Background: the centre of a regulator's rubber-and-fabric diaphragm is clamped on a threaded neck. This washer backs the diaphragm on its dry side.
- Neck: M18×1. The washer must seat on a 20 mm diameter metal shoulder, so that the rubber behind it isn't crushed.
- A 27 mm hexagon nut (26.6 mm flat face) clamps it at 35 N m, about 9.7 kN.
- The diaphragm opening is 63 mm; the working diameter, midway between opening and washer, should be about 50 mm.
- The diaphragm rolls over the washer's rim at every stroke.
- Travel away from the fluid ends when the washer meets a fixed face 2.5 mm from the diaphragm's clamped surface; allow about 0.5 mm.
- In a 17.2 bar flush the diaphragm loads the overhanging rim with about 2.1 kN.
- Dry side, humid air. Quantity: 4,000 a year.

The working diameter settles the outside: (63 + 38) / 2 = 50.5 mm. The stop settles the thickness: 2 mm leaves 0.5 mm of travel.

Strength then decides the material. The rim overhangs the nut's face by 5.7 mm, so 2.1 kN bends the plate to about 6 × 2,100 × 5.7 / (84 × 2²) = 210 MPa. The 18.2 mm hole leaves only a narrow land on the 20 mm shoulder, 54 mm², where the full clamp force would press with 180 MPa. Structural steel S355 stands both with about 40% or more of its yield in hand.

The rim facing the diaphragm has a 1.5 mm radius, so the fabric isn't bent over a sharp edge. The other face stays flat for the nut and the stop. The washer is turned from bar, which forms the radius in the same set-up, then zinc plated against damp air.

The model, in FreeCAD:

```python
"""Diaphragm washer."""

import FreeCAD as App
import Part
from FreeCAD import Vector

FLEX_R = 1.5  # on the edges that the diaphragm bends over
WASHER_D = 38
WASHER_T = 2
WASHER_HOLE = 18.2

disc = Part.makeCylinder(WASHER_D / 2, WASHER_T)
bottom_edges = [e for e in disc.Edges if e.BoundBox.ZMax < WASHER_T / 2]
disc = disc.makeFillet(FLEX_R, bottom_edges)

hole = Part.makeCylinder(WASHER_HOLE / 2, WASHER_T + 2, Vector(0, 0, -1))
result = disc.cut(hole)

Part.show(result)
```
